Installers must be able to read a pump motor's voltage, current and speed from a plate on its frame for as long as it runs. The frame is a steel tube 168.2 mm across; the plate's middle lies 80 mm behind the motor's front face and 26.5 degrees above the horizontal, on the terminal box's side. In line round the tube at that station are four 2.2 mm holes, 19 and 30 degrees to each side of the middle, for drive screws 3.2 mm long under the head. The wall is 2.7 mm thick there, and the front edge of the stator's core lies behind the holes. Air slots end 25.5 mm from the front face and the box's gasket begins at 156.5 mm. The frame runs warm and condensate drips on it. Quantity: 3,000 a year.

Drips and a warm frame call for a plate that doesn't rust, so it is aluminium 5052-H32, cut by laser and rolled to the frame's 84.1 mm radius. Lying flat on the tube, it has no raised edge to catch.

It is 69 mm wide and covers 67 degrees, about 99 mm round the curve. That leaves room for the text between the air slots and the box, and takes in the outer screws with some 5 mm from hole centre to edge.

The thickness of 0.76 mm also keeps the screws' tips within the wall. A drive screw then enters the wall by 3.2 − 0.76 = 2.44 mm and stops short of its 2.7 mm. Under a plate thinner than 0.5 mm, the tip would stand out inside the frame.

The holes are 2.8 mm, so all four screws, 2.5 mm across their flutes, reach the frame's holes despite small errors in spacing. Upper and lower edges are arched, and the corners have a 7 mm radius.

CAD program (CadQuery, mm):

```python
"""Rating plate.

Its origin is on the tube's axis, level with the screw holes. X runs out through the plate's middle,
Y down round the tube as mounted, and Z along the tube toward the motor's front face.
"""

import math
import cadquery as cq

FRAME_D = 168.2
FRAME_R = FRAME_D / 2
RATING_WIDE = 69
RATING_SHEET = 0.76
RATING_ARC = 67
RATING_PINS = (-30, -19, 19, 30)  # degrees from the plate's middle
DRIVE_SCREW_CLEAR = 2.8


def rating_outline():
    """The rating plate seen square on, as Y and Z; its upper and lower edges are arched."""
    half, high = RATING_WIDE / 2, FRAME_R * math.sin(math.radians(RATING_ARC / 2))
    return (
        cq.Workplane("YZ")
        .polyline([(high - 3, -half), (high + 1, 0), (high - 3, half), (7 - high, half), (-high - 4, 0), (7 - high, -half)])
        .close()
        .extrude(FRAME_D)
        .edges("|X and (>Z or <Z)")
        .fillet(7)
        .edges("|X and >Y")
        .fillet(150)
        .edges("|X and <Y")
        .fillet(80)
    )


plate = (
    cq.Workplane("XY")
    .circle(FRAME_R + RATING_SHEET)
    .circle(FRAME_R)
    .extrude(RATING_WIDE, both=True)
    .rotate((0, 0, 0), (0, 0, 1), 180)
    .intersect(rating_outline())
)

screw_hole = cq.Workplane("YZ").circle(DRIVE_SCREW_CLEAR / 2).extrude(FRAME_D)
for angle in RATING_PINS:
    plate = plate.cut(screw_hole.rotate((0, 0, 0), (0, 0, 1), angle))

result = plate
```
